- Fixed contact of a toy's lever switch, which also takes a lead.
- Datum: the lever's pivot on the case's face; x to the side, y up, z out of the face; mm.
- Slot in the case: centred at x = 2.7, y = 6.6, 0.5 × 3.2, through a wall 2.6 thick. The case is hollow behind and open at z = −15.2.
- A seat at z = 0.4 lies beside the slot, from x = 3.35 to 4.45. The case's edge is at x = 4.7.
- The lever swings in from x = 0. A ridge on the case holds it about 0.3 above the contact until 22° of its 26° throw; then it drops until its underside is at z = 0.9, and must slide on to its stop and rest there with about 6 N.
- The lead is twisted on behind the open end and covered by a soft sleeve of 3 mm bore.
- Fitted by pushing, without a screw. 2.1 A at worst.
- 20,000 a year.

The slot and the lever's plane suggest an L: a foot under the lever and a long leg through the case. Brass strip, 0.5 × 3.2 mm, fills the slot and carries 2.1 A easily. It is stamped and bent once.

The foot lies on the seat at 0.4 mm, so its face stands at 0.9 mm, level with the lever. The lever drops on the foot and wipes it clean over the last 4°, about 0.5 mm. The bend has a 0.4 mm inner radius and faces the incoming lever, which passes above it; one that comes in low still meets a round edge.

The leg brings the piece to 21 mm overall. It ends 4.9 mm behind the case, with a 1.3 mm eye for the lead outside the opening.

A saw-toothed barb on each edge stands 0.1 mm proud and lies inside the 2.6 mm wall. Its slope leads in and its steep flank holds against a pull on the face side. The lever's push only seats the foot.

CAD program (build123d, mm):

```python
"""Switch contact. An L whose barbed leg is pushed through the case; the lever drops on its foot and wipes along it.
The origin is in the middle of the leg, level with the foot's face, and z runs down the leg.
From the lever's pivot it lies at (2.7, 6.6, 0.9), turned 180 degrees about y."""

from build123d import *

BITE = 0.1  # how far the barbs stand into the case, each side
TAG_T = 0.5
TAG_W = 3.2
TAG_L = 21
TAG_R = 0.4
TAG_EYE = 1.3


def polar(r, degrees):
    return Vector(r, 0).rotate(Axis.Z, degrees)


def strip(legs, t, r):
    """The side view of a bent strip that starts along +x with its underside on y = 0. legs: (straight length, then degrees up)."""
    at, heading, lower, upper = Vector(0, 0), 0.0, [], []
    for length, bend in legs:
        up, end = polar(1, heading + 90), at + polar(length, heading)
        lower.append(Edge.make_line(at, end))
        upper.append(Edge.make_line(at + up * t, end + up * t))
        at = end
        if bend:
            centre = at + up * (t + r if bend > 0 else -r)
            arcs = [[centre + (at + up * h - centre).rotate(Axis.Z, bend * k / 2) for k in range(3)] for h in (0, t)]
            lower.append(Edge.make_three_point_arc(*arcs[0]))
            upper.append(Edge.make_three_point_arc(*arcs[1]))
            at, heading = arcs[0][-1], heading + bend
    ends = [Edge.make_line((0, 0), (0, t)), Edge.make_line(at, at + polar(t, heading + 90))]
    return Plane.XZ * Face(Wire(lower + upper + ends))


def bent(legs, t, r, y0, y1, x=0.0):
    """The strip as a solid from y0 to y1, starting at x."""
    return Solid.extrude(Pos(x, y0, 0) * strip(legs, t, r), (0, y1 - y0, 0))


TAG_STRAIGHT = TAG_L - TAG_R - TAG_T
CONTACT_FOOT, CONTACT_BARB_AT, BARB_L = 1.3, 2.1, 1.2


def tag_eye(x, y):
    with Locations(Location((x, y, TAG_L - TAG_W / 2), (0, 90, 0))):
        Cylinder(TAG_EYE / 2, 2, mode=Mode.SUBTRACT)


def barbs(width, at, way):
    """A saw tooth on each edge of a strip that is pushed in along way * x; its steep flank stands at x = at."""
    return [[(at, side * (width / 2 - 0.3)), (at, side * (width / 2 + BITE)), (at + way * BARB_L, side * width / 2), (at + way * BARB_L, side * (width / 2 - 0.3))] for side in (-1, 1)]


with BuildPart() as contact:
    add(bent([(CONTACT_FOOT, 90), (TAG_STRAIGHT, 0)], TAG_T, TAG_R, -TAG_W / 2, TAG_W / 2, -CONTACT_FOOT - TAG_R - TAG_T / 2))
    for barb in barbs(TAG_W, CONTACT_BARB_AT, 1):
        add(Solid.extrude(Face(Wire.make_polygon([(-TAG_T / 2, y, z) for z, y in barb])), (TAG_T, 0, 0)))
    tag_eye(0, 0)

result = contact.part
```
